A cable drum must stop dead after 7.75 turns. A nut travels along the drum shaft's M10 x 1.5 thread, and this piece, fixed on the shaft's 8 mm end, has to catch it. The shaft has a flat 1 mm deep. At the stop, seen from the drum, the flat points to 270 degrees and the shaft is turning anticlockwise. The face to be met is then at 28 degrees, on a lug 1.5 mm high between radii of 12 and 18 mm. The nut's body stays 0.6 mm clear. There is 7 mm of axial room. The stop takes 2 N m and must release freely. With two drums in each of 150 machines, 300 pieces are needed a year.

If the nut ran up against a flat face, the thread would wedge and the drum would not turn back. So an arm meets the lug side to side, and reversing simply parts them.

The geometry works because the nut moves 1.5 mm a turn. At the stop, arm and lug overlap by 1.5 - 0.6 = 0.9 mm. One turn earlier the gap is 2.1 mm, and the 1.5 mm lug passes.

The arm is 24 degrees wide and centred 106 degrees from the flat, which brings its leading side to 28 degrees at the stop. It reaches the lug's outer radius of 18 mm. Two newton metres at 15 mm radius is 133 N, or 25 MPa on the 0.9 x 6 mm contact.

The profile and its D-shaped hole are laser cut from 6.35 mm stainless 304. The flat carries the torque, and an M4 set screw through the hub, 22 mm across, bears on it.

The part in CadQuery (millimetres):

```python
"""End dog."""

import math
import cadquery as cq


def sin(degrees):
    return math.sin(math.radians(degrees))


def cos(degrees):
    return math.cos(math.radians(degrees))


def polar(radius, degrees):
    return (radius * cos(degrees), radius * sin(degrees))


LOAD_TURNS = 7.75
SHAFT_FLAT = 1
DOG_T = 6.35
DOG_HUB = 11
DOG_R = 18
DOG_HALF = 12
NUT_LUG_HALF = 10
STOP_ANGLE = 38


def sector(radius, start, end):
    """A part of a disc, between two angles."""
    return (
        cq.Workplane("XY")
        .lineTo(*polar(radius, start))
        .threePointArc(polar(radius, (start + end) / 2), polar(radius, end))
        .close()
    )


def d_hole(diameter):
    """Laser-cut for a shaft with a flat at +x."""
    radius = diameter / 2 + 0.12
    flat = diameter / 2 - SHAFT_FLAT + 0.12
    half = math.sqrt(radius**2 - flat**2)
    return (
        cq.Workplane("XY")
        .moveTo(flat, -half)
        .lineTo(flat, half)
        .threePointArc((-radius, 0), (flat, -half))
        .close()
    )


shaft = 8
angle = STOP_ANGLE - NUT_LUG_HALF - DOG_HALF - 360 * LOAD_TURNS

arm = sector(DOG_R, angle - DOG_HALF, angle + DOG_HALF).extrude(-DOG_T)
hole = d_hole(shaft).extrude(-DOG_T)
bore = cq.Workplane("YZ", origin=(DOG_HUB, 0, -DOG_T / 2)).circle(4 / 2).extrude(-DOG_HUB)

lever = cq.Workplane("XY").circle(DOG_HUB).extrude(-DOG_T).union(arm).cut(hole).cut(bore)

result = lever
```
